Each wheel of a 60 kg cart turns on a fixed 16 mm axle through this part; two wheels make 8,000 pieces a year. From the wheel's mid-plane, the cart's wall is 63 mm inboard and the axle's retaining nut 21.3 mm outboard. A flanged bronze bush goes into each end: 22 mm outside, 13 mm long in the bore, with a flange 3 mm thick and 28 mm across. Two 1.5 mm steel wheel discs, centred 4.75 mm either side of the mid-plane, are pierced to suit and welded on. Kerbs load a wheel with up to 900 N. It runs wet and muddy.

It has to weld to thin steel discs and hold two bushes in line, so it is a plain length of mild steel tube, 28 mm outside and, once reamed, 22 inside. The outside matches the bushes' flanges, which are then backed over their full width, and the 3 mm wall is thick enough to weld to 1.5 mm sheet.

It reaches 59.5 mm inboard and 18 mm outboard, 77.5 mm in all. With both flanges that leaves 0.5 mm to the cart's wall and 0.3 mm to the nut, so the wheel turns freely but does not wander. The long inboard end spreads the bushes and steadies the wheel. The outer bush takes about 740 N of the 900, only 2.9 MPa on its bore.

The tube is bought as 28 x 3.5 mm, since one drawn to 22 mm inside would leave the reamer nothing to cut. It is bored to 21.7 mm and parted off on a lathe. The bore is reamed to 22 mm after the discs are welded on, since welding pulls it out of round, and it is masked when the wheel is powder-coated.

The model, in OpenSCAD:

```openscad
// Hub.

$fn = 96;

hub_d = 28;
hub_bore = 22;
hub_in = -59.5;
hub_out = 18;

eps = 0.01;

translate([0, 0, hub_in])
    difference() {
        cylinder(d = hub_d, h = hub_out - hub_in);
        translate([0, 0, -eps])
            cylinder(d = hub_bore, h = hub_out - hub_in + 2 * eps);
    }
```
